A robot carries storage shelves on a flat aluminium disc. The shelf must not slide on it or scratch.

- The disc is 650 mm across. A centre plate, 314 mm across and 2 mm high, is to stay clear of the shelf.
- The surrounding deck lies 3 mm above the disc's face; the finished top should be level with it.
- The disc has eight M4 threads on a 486 mm circle, evenly spaced, for countersunk screws with 9 mm heads. Each piece takes two, 22.5° to either side of its middle.
- Shelf of 600 kg; braking at 0.8 m/s².
- Dust and some oil from the warehouse floor.
- Each disc takes four pieces: 2,400 a year.

Braking asks for a friction of only 0.08, which rubber gives even when dusty; NBR also stands oil. A 3 mm sheet brings the top level with the deck and 1 mm above the centre plate, so the shelf rests on rubber alone.

Each piece is a quarter of the ring. It fits a strip about 320 mm wide, where a full ring would waste the middle of a 650 mm sheet. A steel-rule die cuts outline and holes in one stroke.

The four pads have 0.24 m² in all, so a full shelf presses with about 24 kPa when it lies flat. The holes are 7 mm under 9 mm heads, so the screws pinch the rubber as well as the glue holding it. Neighbouring pads stand 15 mm apart.

CAD program (CadQuery, mm):

```python
"""Disc pad."""

import math
import cadquery as cq

SEAM = 1
DISC_D = 650
PAD_T = 3
CENTRE_D = 314
GROOVE_W = 15
PAD_SCREW_R = 243


def circle_of(pcd, count, start=0.0):
    return [(pcd / 2 * math.cos(a), pcd / 2 * math.sin(a)) for a in (math.radians(start + 360 * k / count) for k in range(count))]


PAD_SCREWS = circle_of(2 * PAD_SCREW_R, 8, 22.5)


def make_disc_pad():
    quarter = cq.Workplane("XY", origin=(GROOVE_W / 2, GROOVE_W / 2, 0)).box(DISC_D, DISC_D, PAD_T, centered=False)
    return (
        cq.Workplane("XY")
        .circle(DISC_D / 2)
        .circle(CENTRE_D / 2 + SEAM)
        .pushPoints(PAD_SCREWS[:2])
        .circle(7 / 2)
        .extrude(PAD_T)
        .intersect(quarter)
    )


result = make_disc_pad()
```
